- A spring-loaded carrier for four piezo legs, which it presses onto a ceramic runner. It must move freely toward the runner and stay stiff itself.
- Datum: the chassis' side face, 8 mm from the actuator's axis.
- It floats in a chassis window of 17.6 x 8.6 mm.
- On its outer side, level with the datum, it takes the 5.9 mm wide tongue of a 0.1 mm steel blade, which is bonded on and carries the thrust. A leaf spring 5.8 mm wide lies on the blade and runs out past both ends.
- On its inner side: legs of 2.5 x 5 mm at 3.8 mm pitch, roots 2 mm inside the datum, with 0.5 mm feet to be held.
- The spring gives 70 N; two of the four legs carry it at a time. Tips may sink about 1 µm.
- Surrounding tube: 23 mm bore.

Blade and spring need the middle of the back, so the stiffness has to come from beside them. I mill a block 17 x 8 mm in 303 with a trough 6 mm wide along its back.

The two ribs that remain are 1 mm wide and stand 2.4 mm above the trough's floor. With the 2 mm web they make the section nearly five times as stiff as a flat 2 mm plate, before the leg pockets. Higher ribs would soon meet the tube: their outer edges are about 0.36 mm from its bore.

The trough also places the blade's tongue for bonding, and keeps the spring central. The outline leaves 0.3 mm all round in the window, so only the blade guides the part.

Four pockets, 0.5 mm deep with relieved corners, hold the legs' feet while they are bonded.

The part in FreeCAD (millimetres):

```python
"""Floating base. Two ribs keep the legs' tips in one plane. Blade and spring lie in the trough between them."""

import FreeCAD as App
import Part
from FreeCAD import Vector

EDGE = 0.3  # broken edges and lead-ins
GLUE_GAP = 0.05
LEGS = 4
LEG_PITCH = 3.8
LEG_T = 2.5
LEG_W = 5
POCKET, POCKET_R = 0.5, 0.5
BASE_L, BASE_W, BASE_T, BASE_R = 17, 8, 2, 2
BASE_BACK = 2.4  # how far the ribs stand out of the chassis
TROUGH_W = 6  # between the floating base's ribs


def leg_pockets():
    """They place the legs while the glue cures. Their corners are relieved."""
    length, width = LEG_T + GLUE_GAP, LEG_W + GLUE_GAP
    x, y, r = length / 2, width / 2, POCKET_R
    a = Vector(x, -y, -BASE_T)
    b = Vector(x, y, -BASE_T)
    c = Vector(x - 2 * r, y, -BASE_T)
    d = Vector(2 * r - x, y, -BASE_T)
    e = Vector(-x, y, -BASE_T)
    half = [
        Part.LineSegment(a, b).toShape(),
        Part.Arc(b, Vector(x - r, y + r, -BASE_T), c).toShape(),
        Part.LineSegment(c, d).toShape(),
        Part.Arc(d, Vector(r - x, y + r, -BASE_T), e).toShape(),
    ]
    other_half = [edge.rotated(Vector(0, 0, 0), Vector(0, 0, 1), 180) for edge in half]
    pocket = Part.Face(Part.Wire(half + other_half)).extrude(Vector(0, 0, POCKET))
    return [pocket.translated(Vector((i - (LEGS - 1) / 2) * LEG_PITCH, 0, 0)) for i in range(LEGS)]


base = Part.makeBox(BASE_L, BASE_W, BASE_T + BASE_BACK, Vector(-BASE_L / 2, -BASE_W / 2, -BASE_T))
base = base.makeFillet(BASE_R, [e for e in base.Edges if e.BoundBox.ZLength > BASE_T])
base = base.makeChamfer(EDGE, [e for e in base.Edges if e.CenterOfMass.z < -BASE_T + 0.001])
base = base.cut(Part.makeBox(2 * BASE_L, TROUGH_W, BASE_BACK, Vector(-BASE_L, -TROUGH_W / 2, 0)))
base = base.cut(leg_pockets())

result = base
Part.show(result)
```
